A robot's elbow needs a mechanical end stop on the lower arm, to meet a rib on the elbow housing.

- The arm is cast aluminium, with a fine-bored blind hole of 14 mm, 26 mm deep. All lengths below count outward from the hole's mouth.
- A bought urethane bush, 13.6 mm bore, 24 mm outside and 20 mm long, goes on the free part and takes the knocks. It needs to be stretched by about 3% to stay on.
- The rib meets the bush from 7 to 22 mm out.
- A stalled drive presses sideways with 4.6 kN, which must leave no lasting bend.
- In a crash the stop may bend, but the casting must survive.
- A bent stop is drawn out and replaced on site.
- Solvent vapour all round. We need 400 a year.

S355 is chosen because it bends a long way before it breaks, which protects the casting. The part is a plain pin, 48 mm long: 26 mm in the arm and 22 mm outside, where the bush ends flush with its tip. It is turned, ground and zinc-plated.

One diameter serves both ends. At 14.03 mm it presses into the 14 mm hole with 0.03 mm of interference, and stretches the bush's 13.6 mm bore by 3%. Chamfers of 1 mm lead it into both.

The rib's push is centred 14.5 mm from the hole's mouth. That gives 4,600 × 14.5 / (π × 14³ / 32) = about 250 MPa, under the 355 MPa yield.

An M6 thread in the free end takes a puller. Its drilling stops 10 mm short of the hole's mouth, so the pin is solid where it bends most.

The part in OpenSCAD (millimetres):

```openscad
/* Elbow stop pin. z = 0 is its inner end, at the bottom of the arm's hole; the hole's mouth lies at z = 26, and the free end at z = 48. */

$fn = 96;
eps = 0.01;

PIN_FIT = 1 / 500;
PITCH = 1;  // M6

// diameter, length in the seat, length outside
d = 14;
seat = 26;
free = 22;

pin_d = round(d * (1 + PIN_FIT) * 100) / 100;
length = seat + free;
edge = 1;

// puller's thread
puller_d = 6;
puller_length = 8;
thread = puller_length + 2 * PITCH;
drilled = thread + 2 * PITCH;


// A turned piece that starts at z = 0, with every proud edge chamfered.
module turned(d, length, edge) {
    r = d / 2;
    rotate_extrude()
        polygon([
            [0, 0],
            [r - edge, 0],
            [r, edge],
            [r, length - edge],
            [r - edge, length],
            [0, length]
        ]);
}

// Threads are drawn plain, at their major diameter.
module tapped(d, thread, drilled) {
    translate([0, 0, -thread])
        cylinder(d = d, h = thread + eps);
    translate([0, 0, -drilled])
        cylinder(d = d - PITCH, h = drilled + eps);
}


difference() {
    turned(pin_d, length, edge);
    translate([0, 0, length])
        tapped(puller_d, thread, drilled);
}
```
